- Soft, easily seen hand grip for a steel lever that is pulled while live parts are near.
- Lever: flat bar, 3 mm thick and 14 mm wide, straight for the last 127 mm to its free end.
- Hand pull: up to 100 N, across the bar's width. The grip must not slip off the end.
- At rest the lever lies on a fixed plastic stop, 8.7 mm from the bar's centreline across its width. The grip is what touches it.
- A meter's edge passes 8.2 mm from the middle of the bar's thickness; keep 4 mm clear.
- It stays behind a closed cover, out of the sun, and is used a few times in its life.
- 2,000 a year.

With so few uses and only 2,000 a year, a moulded grip would not repay its tool. A length of extruded TPE sleeving, sawn off and pushed on, does the work. It is red, so the lever stands out.

The sleeve is 112 mm long, more than a hand's width, and fits on the bar's straight end. Its walls are 2 mm thick.

Inside it measures 2.4 x 13.4 mm, 0.6 mm less each way than the bar. It therefore sits stretched by about 8% round its girth, and friction holds it without glue.

Outside it is 6.4 x 17.4 mm, and about 0.3 mm more each way once stretched. Half the width is then nearly 8.9 mm, so the grip presses lightly on the stop and cushions the lever. Half the thickness is about 3.4 mm, which leaves nearly 5 mm to the meter's edge.

CAD program (build123d, mm):

```python
"""Lever grip. A soft sleeve, stretched over the lever."""

from build123d import *

WIDTH = 1348
LEVER_T = 3
LEVER_W = 14
GRIP_L = 112
GRIP_WALL = 2
GRIP_STRETCH = 0.6
GRIP = [size + 2 * GRIP_WALL - GRIP_STRETCH for size in (LEVER_T, LEVER_W)]
CUT = Mode.SUBTRACT
ACROSS = {"x": (Plane.YZ, Vector(1, 0, 0)), "y": (Plane.XZ, Vector(0, 1, 0)), "z": (Plane.XY, Vector(0, 0, 1))}


def prism(sketch, axis, start, end, mode=Mode.ADD):
    """A sketch in the two other coordinates, extruded along the axis."""
    plane, way = ACROSS[axis]
    extrude(Pos(way * start) * (plane * sketch), end - start, dir=way, mode=mode)


def windows(size, places, r=0, axis="z", start=-WIDTH, end=WIDTH, mode=CUT):
    with BuildSketch() as sketch, Locations(*places):
        RectangleRounded(*size, r) if r else Rectangle(*size)
    prism(sketch.sketch, axis, start, end, mode)


with BuildPart() as grip:
    windows(GRIP, [(0, 0)], GRIP_WALL, start=0, end=GRIP_L, mode=Mode.ADD)
    windows([size - 2 * GRIP_WALL for size in GRIP], [(0, 0)])

result = grip.part
```
